An injection mould's ejector plates slide on four fixed pillars, so that an off-centre push cannot tilt them. Heights are from the outer face of the mould's bottom plate, which lies on a platen in use.

- The bottom plate is 30 mm thick, with a 25 H7 bore and, on the outer face, a recess 31 mm wide and 8.1 mm deep. The pillar goes in from that side and must stay in when the mould is off the machine.
- The block above offers a 25 mm bore from 160 to 181 mm.
- A bronze bush, 25 mm in bore and 80 mm long, runs on the pillar. It covers 35 to 115 mm at rest and 75 to 155 mm when forward.
- If the knockout rod on the nozzle axis pushes alone, the bush's ends press sideways with 6.7 kN each, in opposite directions.
- Grease is applied every shift.

The shop makes 400 a year.

Held only at the bottom, this pillar would carry the whole tilting couple there: 6.7 kN × 80 mm = 540 Nm, or about 450 MPa at a 23 mm groove. I let the tip enter the block above as well. The moment falls to about 185 Nm and the stress to about 155 MPa.

It is 180 mm long, which leaves 0.9 mm free at the tip. The material is 100Cr6, turned, hardened and ground, to run against bronze.

The seat is ground to 25.041 mm. That is a firm press, because nothing else keeps the pillar from dropping out backwards. A 30 × 8 mm head stops it being drawn upwards. The running part is 24.96 mm.

Grease grooves lie at 65, 95 and 125 mm. The middle one stays inside the bush over the whole stroke, and the outer two are covered at one end of it each.

The model, in build123d:

```python
"""Ejector pillar."""

from math import radians, tan
from build123d import *

BOTTOM_T = 30
SPACER_H = 105
MOVING_Z = BOTTOM_T + SPACER_H
PRESS = {16: 0.034, 25: 0.041,  # H7/r6: the fit alone keeps stop buttons and ejector pillars in the bottom plate
         35: 0.021, 48: 0.025}  # H7/m6, so that worn pieces can be changed; a plate or platen backs each head
RUN = {20: 0.04, 25: 0.04, 35: 0.06}  # play; a guide bush closes by 0.018 when it is pressed in
SEAT_TAPER = 0.3
SEAT_TAPER_L = 4
BREAK, GROOVE_R = 1, 1
CENTRE_D, CENTRE_ANGLE = 4, 60
HEAD_H = 8
TIP_L = 8
EJECTOR_D, EJECTOR_HEAD, EJECTOR_SPIGOT, EJECTOR_GROOVES = 25, 30, 20, (65, 95, 125)
SLEEVE_RECESS = 25
EJECTOR_L = MOVING_Z + SLEEVE_RECESS + EJECTOR_SPIGOT
UP = (Align.CENTER, Align.CENTER, Align.MIN)
DOWN = (Align.CENTER, Align.CENTER, Align.MAX)


def ring_groove(d, z):
    with BuildSketch(Plane.XZ) as section, Locations((d / 2 - GROOVE_R, z)):
        SlotOverall(d, 2 * GROOVE_R, align=(Align.MIN, Align.CENTER))
    revolve(section.sketch, mode=Mode.SUBTRACT)


def centre_hole():
    Cone(0, CENTRE_D / 2, CENTRE_D / 2 / tan(radians(CENTRE_ANGLE / 2)), align=DOWN, mode=Mode.SUBTRACT)


def rims(part, *levels):
    return [edge for level in levels for edge in part.edges().group_by(Axis.Z)[level]]


def headed_pin(d, length, head, seat_end, tip, tip_l, grooves=()):
    """Head, press seat with its lead-in up to seat_end (if any), running shank with grease grooves, and tapered tip."""
    with BuildPart() as part:
        Cylinder(head / 2, HEAD_H, align=UP)
        chamfer(rims(part, 0), BREAK)
        Cylinder((d - RUN[d]) / 2, length - tip_l, align=UP)
        if seat_end:
            Cylinder((d + PRESS[d]) / 2, seat_end, align=UP)
            with BuildSketch(Plane.XZ), Locations(((d + PRESS[d]) / 2, seat_end)):
                Polygon((0, 0), (-SEAT_TAPER, 0), (0, -SEAT_TAPER_L), align=None)
            revolve(mode=Mode.SUBTRACT)
            ring_groove(d, seat_end)
        for z in (HEAD_H + GROOVE_R, *grooves):
            ring_groove(d, z)
        with Locations((0, 0, length)):
            Cone((d - RUN[d]) / 2, tip / 2, tip_l, align=DOWN)
        with Locations(Pos(Z=length), Rot(X=180)):
            centre_hole()
    return part.part


EJECTOR_PILLAR = (EJECTOR_D, EJECTOR_L, EJECTOR_HEAD, BOTTOM_T, EJECTOR_D - 2 * BREAK, TIP_L / 2, EJECTOR_GROOVES)

result = headed_pin(*EJECTOR_PILLAR)
```
